A fogging basin hangs by its rim in a metal ring, and the ring has to stand clear above a sheet-metal floor. Design the support that goes at each of the ring's four corners; with 200 machines a year that makes 800.

Heights count from the floor's top face. The floor is 2 mm thick and has a 6.6 mm hole at each place. The ring's underside is at 158; the ring is 3 mm thick, with a 6.6 mm hole straight above. The nearest edge of the basin's flange passes 18 mm from the line between the holes.

Ring, basin, lid and liquid weigh about 8 kg. Allow for a 3 g bump downward, which is 60 N a corner, and 1 g sideways, 20 N. Drips of dilute disinfectant may reach it. The ring must come off from above.

Two facing holes, 158 mm apart, ask for nothing more than a round post with a thread in each end. One M6 screw comes up through the floor and another down through the ring, so the ring lifts off when the upper four are out.

I turn it from 12 mm bright 6061 bar and leave it bare: drips may spot it, but hardly weaken a bar this thick. The diameter leaves 3 mm of wall round the M6 thread and stays 12 mm clear of the flange. Taken as a free cantilever, 20 N x 158 mm on the threaded end's 159 mm³ gives 20 MPa, far below the alloy's yield; 60 N downward is nothing to it.

Threads are 14 deep, so a 12 mm screw never reaches their end. Both rims have a 0.5 mm chamfer. The two ends are alike, so the post cannot go in upside down.

The model, in OpenSCAD:

```openscad
// Basin post.

$fn = 96;

PITCH = 1.0; // M6
DECK_Z = 280;
DECK_T = 4;
FOOT_H = 8;
BODY_T = 2;
BODY_Z = DECK_Z + DECK_T + FOOT_H;
BODY_FLOOR = BODY_Z + BODY_T;
BASIN_Z = 318;
BASIN_H = 140;
BASIN_WALL = 3;
BASIN_POST_D = 12;
FLANGE_Z = BASIN_Z + BASIN_H - BASIN_WALL;
BASIN_RING_T = 3;

function point_of(d) = d / 2 / tan(59);

function core_depth(depth) = depth + 3 * PITCH;

// A blind tapped hole below z = 0.
module tapped(d, depth) {
    core = (d - PITCH) / 2;
    end = core_depth(depth);
    rotate_extrude()
        polygon([
            [0, 1], [d / 2, 1], [d / 2, -depth], [core, -depth],
            [core, -end], [0, -end - point_of(2 * core)]
        ]);
}

POST_THREAD = 14;
EDGE = 0.5;

// A round bar tapped M6 at both ends.
module post(d, length) {
    r = d / 2;
    difference() {
        rotate_extrude()
            polygon([
                [0, 0], [r - EDGE, 0], [r, EDGE],
                [r, length - EDGE], [r - EDGE, length], [0, length]
            ]);
        translate([0, 0, length]) tapped(6, POST_THREAD);
        rotate([180, 0, 0]) tapped(6, POST_THREAD);
    }
}

BASIN_POST_L = FLANGE_Z - BASIN_RING_T - BODY_FLOOR;

post(BASIN_POST_D, BASIN_POST_L);
```
